- Left end panel of a bench shelf for laboratory instruments. It stands on the bench and carries the shelf's left end, about 90 N.
- Datum: lower front corner of its inner face; y to the rear, z up.
- Shelf board: 19 mm thick, 445 deep, top at z 233, butting on the inner face. From its end stand four 8 mm pegs, 12 mm long, at y 40, 150, 260 and 370, z 223.5. It has pilot holes for 4 mm wood screws at y 60 and 230, same height.
- Rear brace: 19 mm thick, centred on y 430, from z 28 to 128. Two like pegs at z 46 and 110; a pilot hole at z 78.
- The screws have 8 mm countersunk heads.
- A pump overhead can come down to z 330.
- Syrup is spilt and wiped off.
- 120 a year.

The panel has to hold pegs and screws, stand upright and wipe clean. Painted 19 mm plywood does this, and a router cuts outline and holes from sheet without a tool of its own.

The load is small: 90 N over four pegs is 22 N each, or 0.45 MPa on 50 mm2. The holes are 13 mm deep for 12 mm pegs, which leaves room for glue and 6 mm of wood behind.

The panel is as deep as the shelf, 445 mm. It is 290 high, so it rises 57 mm above the shelf as a side rail and stays 40 mm under the pump.

Three 4.5 mm holes, countersunk to 8 mm from outside, take the screws that pull the joints tight while the glue sets. The peg holes lie in the inner face, so the board is routed with that face up. The countersinks lie in the outer face: the board is then turned over, and they are cut with a countersink bit in a drill.

CAD program (CadQuery, mm):

```python
"""Left side."""

import cadquery as cq

SIDES = (-1, 1)

SHELF_D = 445
SIDE_H = 290
SHELF_TOP = 233
BOARD = 19
BRACE_Y = 430
BRACE_Z = 78
DOWEL_D = 8
DOWEL_IN_SIDE = 12
SHELF_DOWELS = [(y, SHELF_TOP - BOARD / 2) for y in (40, 150, 260, 370)]
BRACE_DOWELS = [(BRACE_Y, BRACE_Z + s * 32) for s in SIDES]
SHELF_SCREWS = [(y, SHELF_TOP - BOARD / 2) for y in (60, 230)]

side = (
    cq.Workplane("YZ")
    .rect(SHELF_D, SIDE_H, centered=False)
    .extrude(-BOARD)
    # dowel holes in the inner face
    .pushPoints(SHELF_DOWELS + BRACE_DOWELS)
    .hole(DOWEL_D, DOWEL_IN_SIDE + 1)
    # countersunk screw holes from the outer face
    .copyWorkplane(cq.Workplane("ZY", origin=(-BOARD, 0, 0)))
    .pushPoints([(z, y) for y, z in [(BRACE_Y, BRACE_Z), *SHELF_SCREWS]])
    .cskHole(4.5, 8, 90)
)

result = side
```
